Turning this knob by hand locks the tilt of a laboratory instrument's head. It drives a screw that closes a clamp deep inside the housing. Datum: top of the housing's collar, on the screw's axis.
- Screw: M8 with a hexagon head, 13 mm across flats and 5.3 mm high. It must turn with the knob and come out with it.
- Steel sleeve round the screw: 14 mm outside, 9 mm bore, ending 33.5 mm above the collar. The screw's pull reaches the clamp through the knob and this sleeve.
- The sleeve should not be seen in use.
- Collar: 25 mm across at its top; the knob must not touch it.
- Tightening torque 3 N m, by bare or gloved hand; half a turn loosens.
- Wiped with ethanol.
- Quantity: 3,000 a year.

A hand must put 3 N m into an M8 screw whose head sits well above the housing. At 40 mm across, the knob needs 3 N m / 0.04 m = 75 N on each side. Ten flutes, 1.2 mm deep, keep the fingers from slipping.

The knob is 52 mm tall, because its skirt reaches down over the sleeve to 1.5 mm above the collar. It is hollow: an outer wall of about 4 mm and a central hub, joined at the top by a 3.5 mm web. Solid plastic of this size would sink and cool slowly.

The hub has a hexagon pocket 12.9 mm across flats. A full 13 mm head is pressed in. Standard heads may be as small as 12.73 mm and then only slip in, but they still turn with the hexagon, and the floor lifts them out with the knob. Under the head a 3 mm floor rests on the sleeve. With a usual friction factor of 0.2 the screw pulls 3,000 / (0.2 × 8) = 1,900 N, or 21 MPa on the sleeve's 90 mm². The head's round bearing face, 11.6 mm across over an 8.4 mm hole, has only 50 mm² and presses on the floor with 38 MPa. Glass-filled nylon bears that, and ethanol does not harm it.

CAD program (build123d, mm):

```python
"""Clamp knob. z = 0 is the skirt's lower edge, 1.5 above the collar's top; KNOB_Z and KNOB_SEAT count from a plane 59.5 below the collar's top."""

from math import cos, radians, sin, sqrt, tan
from build123d import *

KNOB_D, KNOB_Z, KNOB_H, KNOB_SEAT = 40, 61, 52, 96


def polar(r, angle):
    return r * cos(radians(angle)), r * sin(radians(angle))


def taper(height, angle):
    return height * tan(radians(angle))


def outline(points, plane=Plane.XY):
    """A face from corners (x, y), rounded corners (x, y, r) and arcs (x, y, via x, via y)."""
    with BuildSketch(plane) as face:
        with BuildLine():
            for a, b in zip(points[-1:] + points, points):
                ThreePointArc(a[:2], b[2:], b[:2]) if len(b) == 4 else Line(a[:2], b[:2])
        make_face()
        for x, y, r in (p for p in points if len(p) == 3):
            fillet(face.vertices().sort_by_distance((x, y, 0))[0], r)
    return face.sketch


def turned(profile, place=Location()):
    """The (r, z) profile revolved about z."""
    with BuildPart() as part:
        revolve(outline(profile, Plane.XZ), Axis.Z)
    return part.part.moved(place)


def solid(profile, place=Location()):
    """The same, closed to the axis at both ends."""
    ends = [(0, p[1]) for p in (profile[-1], profile[0]) if p[0] > 0]
    return turned(profile + ends, place)


def rod(d, z0, z1, place=Location(), draft=0):
    """A cylinder, or a cone that narrows from z0 to z1."""
    return solid([(d / 2, z0), (d / 2 - taper(abs(z1 - z0), draft), z1)], place)


def slab(face, low, high, draft=0, plane=Plane.XY):
    """A flat face extruded from low to high along the plane's normal."""
    with BuildPart() as part:
        with BuildSketch(plane.offset(low)):
            add(face)
        extrude(amount=high - low, taper=draft)
    return part.part


def hexagon(flats):
    return outline([polar(flats / sqrt(3), 60 * k) for k in range(6)])


def built(plus, minus=()):
    with BuildPart() as part:
        for body in plus:
            add(body)
        for body in minus:
            add(body, mode=Mode.SUBTRACT)
    return part.part


def fluted(d, count, depth, width, z0, z1, draft):
    """A drafted cylinder with flat-bottomed flutes."""
    with BuildPart() as flute:
        for z, grow in ((z0 - 0.01, 0), (z1 + 0.01, taper(abs(z1 - z0), draft))):
            with BuildSketch(Plane.XY.offset(z)):
                r = d / 2 - grow
                Polygon((r - depth, -width / 2 - grow / 2), (r + 1, -width / 2 - grow / 2 - 0.6), (r + 1, width / 2 + grow / 2 + 0.6), (r - depth, width / 2 + grow / 2), align=None)
        loft()
    return built([rod(d, z0, z1, draft=draft)], [flute.part.rotate(Axis.Z, 360 * (k + 0.5) / count) for k in range(count)])


seat = KNOB_SEAT - KNOB_Z
room = turned([(10.2, seat - 3), (10.6, KNOB_H - 3.5, 1), (KNOB_D / 2 - 5, KNOB_H - 3.5, 1), (KNOB_D / 2 - 4, -1), (0, -1), (0, seat - 3)])
with BuildPart() as knob:
    add(fluted(KNOB_D, 10, 1.2, 5, 0, KNOB_H, 1.2))
    add(solid([(KNOB_D, 0), (KNOB_D / 2 + 2, KNOB_H - 5), (KNOB_D / 2 - 4, KNOB_H - 0.5), (0, KNOB_H)]), mode=Mode.INTERSECT)
    for cut in (room, slab(hexagon(12.9), seat, KNOB_H + 1, -0.6), rod(8.4, 0, seat)):  # takes an M8 hexagon head
        add(cut, mode=Mode.SUBTRACT)

result = knob.part
```
